Where a generator's exhaust stack leaves through the housing's roof, something has to keep rain out of the opening and mineral wool away from the hot pipe. That is this part; 40 a year.

Heights count from the roof's upper face. The stack is 356 mm in diameter and stands in the middle of a 420.4 mm hole in the 3 mm roof. The ceiling's lining lies 103 mm below and will be cut to the part's bore; the wool lies on it, round the part. A weather skirt of 480 mm diameter is fixed to the stack, with its underside at +28 mm.

The stack runs about 450 K above the air around it. It then grows 1.4 mm in radius and shifts 2 mm sideways, and it must not touch. The part carries only its own weight.

A plain ring does both jobs. It is rolled from 3 mm strip of S235 to 420 mm outside diameter and 128 mm length, closed at its seam, and welded into the roof with 0.2 mm of gap all round.

Its bore of 414 mm leaves (414 − 356) / 2 = 29 mm of air round the stack. Growth and sideways shift take 3.4 mm of that, so the hot pipe stays more than 25 mm away. Whether the paint stands the heat from it is to be tested.

The lower end reaches down to the ceiling's lining, so the wool is held back over its whole thickness. The upper end stands 25 mm above the roof. Water that runs across the flat roof meets this rim, and the skirt covers it: 3 mm above it, and 30 mm wider all round.

The part in CadQuery (millimetres):

```python
"""Roof sleeve, upright; z = 0 is its lower end, 103 below the roof's upper face."""

import cadquery as cq

HEIGHT = 3000
ROOF_T = 3
EAVE = HEIGHT - ROOF_T
RAIL = (100, 100, 5)
CEILING = EAVE - RAIL[1]
SLEEVE_D, UPSTAND = 420, 25


result = (
    cq.Workplane("XY")
    .circle(SLEEVE_D / 2)
    .circle(SLEEVE_D / 2 - ROOF_T)
    .extrude(HEIGHT + UPSTAND - CEILING)
)
```
